We need the body of a fixed lathe centre, 5,000 a year. It carries a tungsten carbide tip and wedges in a tailstock quill. Heights count from the tail face.

- Socket: Morse 3, 23.825 mm across at 81 mm (the quill's face), taper 0.0502 mm per mm on diameter. Worn sockets draw the centre in by up to 5 mm.
- Ejecting screw: flat, 10 to 12 mm across, on the tail face, daily. Burrs mustn't reach the socket.
- Tip: root 11 mm across, foot at 109.0 mm with a 0.6 mm chamfer and three pips 0.075 mm high. Its 60° cone starts at 116.0 mm, 11 mm across, and must run on flush into the body.

The tip passes on 3,000 N of thrust and 1,500 N sideways at 122 mm. It must never come loose. The point may run out by at most 0.01 mm to the shank. Outside the quill, stay within 28 mm diameter. Expect coolant and swarf.

The shank must resist burrs while the nose stays tough round the carbide. 42CrMo4 bar does both, with only the shank induction hardened. Bending at the quill is 1,500 N × 41 mm, or 46 MPa.

The body is turned from 25 mm bar. Its taper runs on to a 24.1 mm head, 5.5 mm past the gauge plane, which covers worn sockets.

I silver braze the tip. The pocket is 11.15 mm across, for a 0.075 mm gap a side, and its floor lies one pip height below the foot. A 0.5 mm fillet rounds its corner inside the tip's chamfer. The floor is 28 mm from the gauge plane, so brazing leaves the taper hard.

The tail steps down to 16 mm for 6.5 mm, which gives burrs nearly 1.9 mm of room before the socket. Its edge radius leaves a 13 mm flat for the screw. A 60° centre hole, 4.25 mm at the mouth, gives the axis for grinding. The steel cone is finished together with the carbide, so it thins to an edge at the pocket's mouth.

The part in OpenSCAD (millimetres):

```openscad
// Body. Hard shank; taper, head, cone and centre hole are ground, the tail stays as hardened.

$fn = 96;

GAUGE_D = 23.825;
GAUGE_Z = 81;
TAPER = 0.0502;  // on the diameter
TAPER_CHAMFER = 0.5;  // leads it into the socket
LENGTH = 125;
HEAD_D = 24.1;
POINT_ANGLE = 60;
APEX_D = 0.6;  // a flat in place of the sharp end: the grinder's smallest round
TAIL_D = 16;
TAIL_L = 6.5;
TAIL_R = 1.5;
TAIL_FILLET = 0.5;
CENTRE_D = 4.25;
PILOT_D = 3;  // for the standard's 2: the grinder's smallest bore
PILOT_DEPTH = 5;  // to the drill's point
DRILL_ANGLE = 118;
TIP_D = 11;
ROOT_L = 7;
POCKET_FILLET = 0.5;
BRAZE_GAP = 0.075;  // round the root and under its foot; the filler needs 0.05 to 0.1
POINT_SLOPE = tan(POINT_ANGLE / 2);
SMALL_D = GAUGE_D - TAPER * (GAUGE_Z - TAIL_L);
HEAD_Z = GAUGE_Z + (HEAD_D - GAUGE_D) / TAPER;
APEX_Z = LENGTH + APEX_D / 2 / POINT_SLOPE;
CONE_Z = APEX_Z - HEAD_D / 2 / POINT_SLOPE;
POCKET_D = TIP_D + 2 * BRAZE_GAP;
MOUTH_Z = APEX_Z - POCKET_D / 2 / POINT_SLOPE;
TIP_L = ROOT_L + (TIP_D - APEX_D) / 2 / POINT_SLOPE;
FOOT_Z = LENGTH - TIP_L;
FLOOR_Z = FOOT_Z - BRAZE_GAP;
DRILL_POINT = PILOT_D / 2 / tan(DRILL_ANGLE / 2);

// Points of an arc about c, from angle a to angle b
function arc(c, r, a, b, steps = $fn / 4) =
    [for (i = [0:steps]) let (t = a + (b - a) * i / steps) c + r * [cos(t), sin(t)]];

module section() {
    polygon(concat(
        // Tail step, Morse taper, head and the steel cone, which runs flush into the carbide
        arc([TAIL_D / 2 - TAIL_R, TAIL_R], TAIL_R, -90, 0),
        arc([TAIL_D / 2 + TAIL_FILLET, TAIL_L - TAIL_FILLET], TAIL_FILLET, 180, 90),
        [
            [SMALL_D / 2 - TAPER_CHAMFER, TAIL_L],
            [SMALL_D / 2 + TAPER_CHAMFER * TAPER / 2, TAIL_L + TAPER_CHAMFER],
            [HEAD_D / 2, HEAD_Z],
            [HEAD_D / 2, CONE_Z],
            [POCKET_D / 2, MOUTH_Z]
        ],
        // Pocket for the tip: its floor takes the thrust, its wall the side load
        arc([POCKET_D / 2 - POCKET_FILLET, FLOOR_Z + POCKET_FILLET], POCKET_FILLET, 0, -90),
        [[0, FLOOR_Z]],
        // Centre hole
        [
            [0, PILOT_DEPTH],
            [PILOT_D / 2, PILOT_DEPTH - DRILL_POINT],
            [PILOT_D / 2, (CENTRE_D - PILOT_D) / 2 / POINT_SLOPE],
            [CENTRE_D / 2, 0]
        ]
    ));
}

module body() {
    rotate_extrude() section();
}

body();
```
